When a robot's arm brushes a wall or door frame, its elbow touches first. This part takes that touch in place of the printed nylon cover behind it.

- It sits in a flat, round recess in the cover, 78.6 mm across and 1.0 mm deep.
- It must stand at least 1.5 mm proud of the recess's edge over its whole face.
- The cover's floor under it is only 2 mm thick, so knocks should be softened and spread.
- It sees dust and scuffing at 0 to 35 °C, and has to stay put when dragged sideways.
- Yearly need: nine.

Softness and scuff resistance point to natural rubber, and a flat disc can be cut straight from sheet. A laser needs no die, which suits nine pieces.

I take 3 mm sheet. The recess swallows 1 mm, so 2 mm stands proud, over the 1.5 mm asked. The disc is 78 mm across and has 0.3 mm of room all round, so it drops in without buckling.

It is glued over its whole face, and the glue takes the sideways drag: 100 N over 4,780 mm² is only 0.02 N/mm². With 0.3 mm of room, the recess's edge catches the disc only if the glue lets go. There are no holes: screw heads would meet the wall first, and the thin floor has no depth for threads.

The part in build123d (millimetres):

```python
"""Elbow pad."""

from functools import cache
from build123d import *

PAD_R = 39
PAD_T = 3


def top(z):
    return Plane.XY.offset(z)


def discs(plane, spots, d):
    with BuildSketch(plane) as sketch:
        with Locations(*spots):
            Circle(d / 2)
    return sketch.sketch


def pad(sketch, height):
    """Raises a sketch along its plane's z."""
    extrude(sketch, amount=height)


@cache
def make_elbow_pad():
    with BuildPart() as rubber:
        pad(discs(top(0), [(0, 0)], 2 * PAD_R), PAD_T)
    return rubber.part


result = make_elbow_pad()
```
